A survey boat's carrying handles are bolted to its 5 mm polyethylene hulls, and this piece lies against the inside of the wall to spread their pull. Each handle has two M5 closed-end rivet nuts, 112 mm apart, with 7.1 mm bodies and a grip range of 6 to 9 mm including the wall; midway between them an M4 keeper screw may come through the wall, into a self-clinching nut that needs a 5.4 mm hole. Four handles lift the 67 kg boat with up to 15 kg of payload, so allow 500 N each with a snatch, in damp salt air; under the stern handles the flat inside the hull is at least 50 mm wide, and 120 pieces are needed a year.

The plastic is the weak member. A rivet nut's 11 mm bulge bears on only about 55 mm², so 250 N would press the wall at 4.5 MPa and let it creep. A plate of 136 x 36 mm spreads the handle's 500 N over about 4,700 mm², or 0.11 MPa on average.

I cut it from 2.28 mm 5052-H32 sheet and anodise it against the salt. With the 5 mm wall the grip is 7.28 mm, near the middle of the rivet nut's range, so a thick or thin moulding still clamps. The two 7.2 mm holes just clear the nut bodies. The 5.4 mm hole in the middle takes the clinch nut, so one screw can hold the plate up while the rivet nuts are set from outside. The 12 mm corner radii leave no sharp points against the wall. The piece is flat, so it needs no bending.

CAD program (FreeCAD, mm):

```python
"""Handle backing plate."""

import FreeCAD as App
import Part
from FreeCAD import Vector

TRAY_SHEET = 2.28
RIVET_NUTS = {5: (7.1, 11, 11, 1.5, 14), 6: (9.1, 16, 13, 2, 16), 8: (11.1, 17, 16, 2, 16)}
BACKING_PLATE = (36, 12)
HANDLE_PITCH = 112
CLINCH_HOLE = 5.4
SIDES = (-1, 1)  # towards each end of the plate


def post(d, z0, z1, x=0, y=0):
    return Part.makeCylinder(d / 2, z1 - z0, Vector(x, y, z0))


def slab(w, l, z0, z1, r):
    box = Part.makeBox(w, l, z1 - z0, Vector(-w / 2, -l / 2, z0))
    corners = [e for e in box.Edges if abs(e.CenterOfMass.z - (z0 + z1) / 2) < 1e-6]
    return box.makeFillet(r, corners)


def backing_holes(d, pitch):
    holes = [post(RIVET_NUTS[d][0] + 0.1, -TRAY_SHEET, 0, y=s * pitch / 2) for s in SIDES]
    holes.append(post(CLINCH_HOLE, -TRAY_SHEET, 0))
    return holes


pitch = HANDLE_PITCH

w, end = BACKING_PLATE
p = slab(w, pitch + 2 * end, -TRAY_SHEET, 0, end)
p = p.cut(backing_holes(5, pitch))

result = p
Part.show(result)
```
